A drone's spray tank is lifted out and stood on the ground for filling. Its drain cap is the lowest point, so it needs four feet, to be welded on for good: 8,000 a year.

Datum is the ground under the foot's centre, with y toward the tank's side. The tank is blow moulded in HDPE. Its underside is 45.9 mm above the ground there and rises by 9 degrees toward +y. Toward the tank's nearer end, which is +x for two feet and -x for the others, it is flat for 10.4 mm from the centre; there an edge rounded with 8 mm begins. The drain cap ends 7.6 mm above the ground and stays clear. The tank drops through an opening, so keep within 19 mm of the centre along x and 12 mm along y. Hooks pass the outer corners: there, |x| + 0.9y must stay below 23 mm.

A full tank weighs 11 kg. Assume it is set down on two feet first, 55 N each, on gravel or concrete, wet with pesticide.

A weld to the tank settles the material: HDPE joins soundly only to its own kind. It also shrugs off pesticide and a knock on concrete.

The foot is an injection-moulded hollow block, 28 x 18 mm at the ground and slightly narrower toward the tank. Solid, it would sink and warp as it cools, so it is cored from below and leaves walls of 2.5 mm. The core stops 5 mm short of the top at the centre, which leaves a closed roof with enough material to melt.

That roof is cut at 9 degrees to lie flat on the tank's slope. Only the outer 2.8 mm, over the tank's rounded edge, stands off by up to 0.5 mm; about 390 of the top's 430 mm2 lies flat and welds. Welding takes about 1 mm off the foot. Moulded at 45.9 mm, it would end that much short, so its top is 1 mm higher, 46.9 mm at the centre; 4 mm of roof remain after the weld. The upright corners are rounded with 3 mm.

At the ground the rim has about 200 mm2, and 55 N gives under 0.3 MPa. Strength isn't the issue here; the weld's area is.

CAD program (build123d, mm):

```python
"""Tank foot. Welded under the tank; its top follows the slope of the sump."""

import math
from build123d import *

CUT = Mode.SUBTRACT
DRAFT = 1.0
SUMP_Z = 207
SUMP_SLOPE = 9
FOOT_Y = 56
FOOT_Z = 170
MELT = 1  # extra height, which the weld takes off


def slope(degrees):
    return math.tan(math.radians(degrees))


def pad(outline, plane, height, draft=0, radius=0, both=False, mode=Mode.ADD):
    """Feature: a polygon, extruded from a plane."""
    anticlockwise = sum(a[0] * b[1] - a[1] * b[0] for a, b in zip(outline, outline[1:] + outline[:1])) > 0
    with BuildSketch(plane) as sketch:
        Polygon(*(outline if anticlockwise else outline[::-1]), align=None)
        if radius:
            fillet(sketch.vertices(), radius)
    return extrude(sketch.sketch, abs(height), dir=plane.z_dir * math.copysign(1, height), taper=draft, both=both, mode=mode)


def between(x0, x1, y0, y1):
    return [(x0, y0), (x1, y0), (x1, y1), (x0, y1)]


height = SUMP_Z + FOOT_Y * slope(SUMP_SLOPE) - FOOT_Z
with BuildPart() as foot:
    pad(between(-14, 14, -9, 9), Plane.XY, height + 5, DRAFT, 3)
    split(bisect_by=Plane(Pos(0, 0, height + MELT) * Rot(SUMP_SLOPE, 0, 0)), keep=Keep.BOTTOM)
    pad(between(-11.5, 11.5, -6.5, 6.5), Plane.XY, height - 4, DRAFT, 1.5, mode=CUT)

result = foot.part
```
